- Clamps a clear camera dome under a drone, watertight.
- Datum: the base's flat seat, z = 0, facing down; all round one axis.
- Dome: flange 132 mm across and 1.5 thick against the seat. Its wall is 123.3 mm across at the seat and narrows downward.
- Seal: a 3 mm O-ring in a groove 2.2 mm deep in the seat, above the flange. It pushes back with about 2 N per mm, round 127 mm.
- Base: nylon, 148 mm across, with six holes for 2.9 mm tapping screws on a 140 mm circle.
- The camera, a 10x zoom, looks out level. Its lens opening is 30 mm across and lies 47 mm out from the axis, with its top 15 mm below the seat; the view widens from there.
- Salt water, sun; opened for service.
- 20 a year.

The ring must press evenly between six screws and stay out of the picture. I turn it from thick aluminium tube, drill it and anodise it black against glare and salt.

It is 5 mm thick, so its lower edge lies 10 mm above the lens opening and 26 mm ahead of it, and stays out of a view that rises up to 21° above level. The screws' heads, 2.4 mm high, already show at 17°, which a zoom camera can reach at its widest. Check half the camera's vertical angle of view before the ring is drilled: from 17° to 21°, the holes must be countersunk for flush screws. Above 21° the ring itself shows, and the zoom must also be stopped short of its widest, at 21°. The outside is 147 mm, just inside the base. The inside is 125.7 mm, 1.2 mm clear of the dome's wall all round, so that the plastic isn't pinched as it expands.

A step 1.65 mm deep takes the 1.5 mm flange. The screws pull the ring hard onto the base, and the O-ring alone presses the flange: 3 − 2.2 − 0.15 = 0.65 mm of squeeze, or 22 %, however tight the screws are.

Between screws, 73 mm apart, the seal bends the ring by about 0.03 mm, too little to open a leak.

CAD program (FreeCAD, mm):

```python
"""Dome ring. Its upper face lies on z = 0."""

import math
import FreeCAD as App
import Part
from FreeCAD import Vector

DOME_R = 60
DOME_WALL = 1.5
DOME_DRAFT = 3
DOME_FLANGE = 66
SEAT_Z = 30
COLLAR_R = 74
RING_T, RING_BOLT_R, RING_BOLTS = 5, 70, 6


def bore(start, way, d, length):
    return Part.makeCylinder(d / 2, length, Vector(*start), Vector(*way))


RING_SCREWS = [(RING_BOLT_R * math.cos(a), RING_BOLT_R * math.sin(a)) for a in [2 * math.pi * (k + 0.5) / RING_BOLTS for k in range(RING_BOLTS)]]


def dome_side(radius, z):
    """The radius at height z of the drafted wall that continues a sphere."""
    lean = math.radians(DOME_DRAFT)
    return radius / math.cos(lean) + z * math.tan(lean)


lip, rebate = dome_side(DOME_R, SEAT_Z) + 1.2, DOME_WALL + 0.15
ring = Part.makeCylinder(COLLAR_R - 0.5, RING_T, Vector(0, 0, -RING_T))
ring = ring.makeChamfer(0.5, [e for e in ring.Edges if abs(e.CenterOfMass.z + RING_T) < 1e-3])
ring = ring.cut(Part.makeCylinder(lip, RING_T + 2, Vector(0, 0, -RING_T - 1)))
ring = ring.cut(Part.makeCylinder(DOME_FLANGE + 0.5, rebate + 1, Vector(0, 0, -rebate)))
for x, y in RING_SCREWS:
    ring = ring.cut(bore((x, y, 0), (0, 0, -1), 3.2, RING_T))

result = ring
Part.show(result)
```
